- Steadies a 1.6 mm stainless sampling needle that slides up and down through it, 120 mm each way, for every tube.
- Datum: the needle's axis, at the flat underside of the carriage that holds the guide.
- The carriage's underside begins at x = 1.5, so the needle passes just outside it. It has two 3 mm pins, 3 mm proud, at (5, -5) and (12, -5), and M2.5 threads at (19, -4) and (26, -4).
- A 16 mm pulley turns 5 mm below the carriage at (8, 7), on a 6.8 mm spacer.
- At full dip the needle is gripped 78 mm above the datum, and its tip is 149 mm below. It must enter a 9 mm well.
- Samples touch the needle: no oil or grease.
- Made for 100 machines a year.

A dry bearing that touches the sample's needle points to PTFE: it slides without oil and water samples don't attack it. It's milled from plate, with the needle's hole and both pin seats in one set-up, since their spacing aims the needle.

The hole is 1.8 mm, with a 90 degree lead-in so that the needle finds it from above. The 0.1 mm of play on each side becomes 0.1 x (78 + 149) / 78 = 0.3 mm at the tip, against 3.7 mm of room in the well.

One pin sits in a round 3 mm hole. The other has a slot 1 mm longer, so it stops rotation without fighting the first when the plastic expands. Two clearance holes take the M2.5 screws.

The plate is 4 mm thick, which covers the pins and stays 1 mm off the pulley. At 41 x 12 mm it reaches past the needle, and its rear edge clears the spacer.

CAD program (CadQuery, mm):

```python
"""Probe guide. Aims and steadies the needle; it is a push fit on two dowels. Origin: on the needle, in the top."""

import cadquery as cq

CLEARANCE = {2: 2.4, 2.5: 2.9, 3: 3.4, 4: 4.5, 5: 5.5}
PROBE_AT = (32, -41)
PROBE_GUIDE_X, PROBE_GUIDE_Y, PROBE_GUIDE_T = (21, 62), (-50, -38), 4
PROBE_GUIDE_SCREWS, NEEDLE_HOLE = [(51, -45), (58, -45)], 1.8
DOWELS = [(37, -46), (44, -46)]
DOWEL_D = 3
DOWEL_SLOT = 1


def less(point, origin):
    return tuple(a - b for a, b in zip(point, origin))


(x0, y0), (x1, y1) = (less(corner, PROBE_AT) for corner in zip(PROBE_GUIDE_X, PROBE_GUIDE_Y))
guide = (
    cq.Workplane("XY", origin=(x0, y0, -PROBE_GUIDE_T))
    .box(x1 - x0, y1 - y0, PROBE_GUIDE_T, centered=False)
    .edges("|Z")
    .fillet(2)
    .faces(">Z")
    .workplane(origin=(0, 0, 0))
    .cskHole(NEEDLE_HOLE, NEEDLE_HOLE + 1.2, 90)
    .pushPoints([less(p, PROBE_AT) for p in PROBE_GUIDE_SCREWS])
    .hole(CLEARANCE[2.5])
    # Fitting bore with a lead-in.
    .pushPoints([less(DOWELS[0], PROBE_AT)])
    .cskHole(DOWEL_D, DOWEL_D + 2 * 0.3, 90)
    .pushPoints([less(DOWELS[1], PROBE_AT)])
    .slot2D(DOWEL_SLOT + DOWEL_D, DOWEL_D)
    .cutBlind(-PROBE_GUIDE_T)
)

result = guide
```
